The thin plastic shell of a robot's camera head must be held to a metal plate inside it, on its left side, and be removable. From the head's tilt axis on the centreline: the plate's rear face lies 109 mm forward, with clearance holes for two M3 screws 72 mm to the left, at 51.5 and 68.5 mm up. The shell's cheek is 2.5 mm thick, with its inner face about 85.5 mm to the left, tapering by 1°. It has two 4 mm holes, 104 mm forward, level with the axis and 22 mm above it. Just behind the plate, a light strip crosses the cheek's inside between 35 and 46 mm up and stands 1.2 mm proud. A fixed ball-shaped cover of 95 mm radius about the axis, cut flat 76 mm from the centreline, must stay clear. A sideways shove puts up to 200 N on the joint. 100 a year.

Screws through the cheek would show, so this part is bonded inside it and takes the plate's screws from the front. It has a tapered face, a bridge and pegs, which is awkward to mill but costs nothing extra when printed in nylon.

A block 27 mm high and 13 mm deep reaches inward to the screws. Its two holes, 4 mm wide and 9 mm deep, take melted-in M3 inserts, since the shell comes off for service and threads in nylon would wear.

A slimmer leg runs down the cheek to add glue area and reach the two holes. Pegs of 3.8 mm fit them and set the position while the glue cures; they end inside the wall. The leg is cut back by 2 mm where the light strip passes. About 700 mm² of bond is left, so 200 N means roughly 0.3 MPa on average. The front edge bears far more, since the plate pulls there, 6.5 mm off the middle of the block's bond. Taking the block's 13 x 27 mm alone, 200/351 + 200 x 6.5/760 gives about 2.3 MPa. Nylon is hard to bond, so abrade both faces, use a toughened structural adhesive, and pull a bonded sample sideways to 400 N before the first batch. The leg's inner face stays 80 mm from the centreline, 4 mm off the cover's flat.

CAD program (FreeCAD, mm):

```python
"""Shell bracket. Bonded inside the left cheek, where two pegs locate it."""

import math
import FreeCAD as App
import Part
from FreeCAD import Vector

WALL = 2.5
MOULD_DRAFT = 1  # the cheeks taper by it
TAPER = math.tan(math.radians(MOULD_DRAFT))
BOND = 0.1  # glue line
BOWL_FLAT = 76
HEAD_X = 88.5
SEAM_Y = -138
PLATE = 3
CAMERA_PLATE_Y = -112
BRACKET_X, BRACKET_Z, BRACKET_HOLE, BRACKET_PEGS = 72, 60, 8.5, [(-104, 22), (-104, 0)]  # a trim on the cheek's outside hides the pegs' holes
SHELL_BOSSES = [(s * BRACKET_X, BRACKET_Z + k * BRACKET_HOLE) for k in (-1, 1) for s in (1, -1)]
Y = Vector(0, 1, 0)
Z = Vector(0, 0, 1)


def cheek_x(y):
    return HEAD_X - (y - SEAM_Y) * TAPER


def cheek(s):
    """The plane of a cheek, with the head's y and z; s * z points outward."""
    way, across = Vector(1, s * TAPER, 0), Vector(-s * TAPER, 1, 0)
    return App.Placement(Vector(s * cheek_x(0), 0, 0), App.Rotation(across, way.cross(across), way, "ZXY"))


def wall(y):
    return cheek_x(y) - WALL - BOND


def pad(x, ys, z, height):
    """A block from x to the cheek's wall, between the two ys."""
    corners = [Vector(x, v, z) for v in ys[::-1]] + [Vector(wall(v), v, z) for v in ys]
    return Part.Face(Part.makePolygon(corners + corners[:1])).extrude(Z * height)


front, (y, low) = CAMERA_PLATE_Y + PLATE, BRACKET_PEGS[1]
bottom = BRACKET_Z - BRACKET_HOLE - 5

body = pad(BRACKET_X - 5, (front, CAMERA_PLATE_Y + 16), bottom, 2 * (BRACKET_HOLE + 5))
body = body.fuse(pad(BOWL_FLAT + 4, (front, 2 * y - front), low - 5, BRACKET_Z - low)).removeSplitter()

strip_x, strip_z = wall(y) - 2, BRACKET_PEGS[0][1] + 9
body = body.cut(Part.makeBox(HEAD_X - strip_x, -front, bottom - strip_z, Vector(strip_x, front, strip_z)))  # bridges the light strip

pegs = []
for u, v in BRACKET_PEGS:
    peg = Part.makeCylinder(1.9, 2.7, Vector(0, 0, -1)).fuse(Part.makeCone(1.9, 1.4, 0.5, Vector(0, 0, 1.7)))
    place = cheek(1) * App.Placement(Vector(u, v, -WALL), App.Rotation())
    pegs.append(peg.transformed(place.toMatrix()))
body = body.multiFuse(pegs).removeSplitter()

for x, z in SHELL_BOSSES[::2]:
    body = body.cut(Part.makeCylinder(4 / 2, 9, Vector(x, front, z), Y))

result = body.removeSplitter()
Part.show(result)
```
